Inside a scrubber, a bent post of 3 mm stainless sheet, 70 mm wide, holds a suction pipe up against a foam seal. The post is too limber and needs stiffening. The datum is the pipe's axis at the post's top face.

- The post's upright has its inner face 87 mm from the axis. Its top plate reaches from there over the pipe, and the inner corner has a radius of 3.75 mm.
- The foot's upper face is 274 mm below the datum.
- The pipe is 40 mm in diameter and runs down from the top plate.
- The seal pushes down on the pipe's end with about 80 N. It is squeezed by only 3 mm, so the post may give a few tenths.
- Dirty water may drip on it.
- One per machine, 1,000 a year.

The seal's 80 N acts about 90 mm from the upright, a moment of 7.2 N m along its whole height. The bare 70 × 3 mm sheet would let the pipe's end sink by nearly 6 mm, twice the squeeze of the seal.

A flat rib on edge cures this. With 22 mm of depth on the pipe's side of the sheet, the section is about 68 times as stiff. The end then sinks by about 0.3 mm, most of it from the bare sheet at the foot. Under the top plate the rib widens to 64 mm to carry the overhang, and stops 3 mm short of the pipe. It ends 5 mm above the foot.

It is laser-cut from the same 3 mm stainless 304 as the post, so the two weld together without a coating. A 5 mm cut-off corner clears the bend's radius, so both edges lie tight against the post for welding.

The model, in CadQuery:

```python
"""Riser rib, drawn lying flat: the origin is the datum, x runs from the upright toward the pipe, and y is up in the machine."""

import cadquery as cq

LIGHT = 3
BODY_Z0 = 235
PIPE_D = 40
SUCTION_AT = (-90, 125)
SEAT_Z = 514
POST_X = -180
SHIM_T, SHIMS = 1, 2  # under the riser post: they set the face seal's squeeze
POST_Z = BODY_Z0 + SHIMS * SHIM_T + LIGHT

back, foot, nose = POST_X - SUCTION_AT[0] + LIGHT, POST_Z - SEAT_Z + 5, -PIPE_D / 2 - 3
rib = (
    cq.Workplane("XY")
    .workplane(offset=-LIGHT / 2)
    .polyline([
        (back, foot),
        (back + 22, foot),
        (back + 22, -110),
        (nose, -40),
        (nose, -LIGHT),
        (back + 5, -LIGHT),
        (back, -LIGHT - 5),
    ])
    .close()
    .extrude(LIGHT)
)
for x, y, radius in [(back + 22, foot, 5), (back + 22, -110, 40), (nose, -40, 10)]:
    rib = rib.edges(cq.selectors.NearestToPointSelector((x, y, 0))).fillet(radius)

result = rib
```
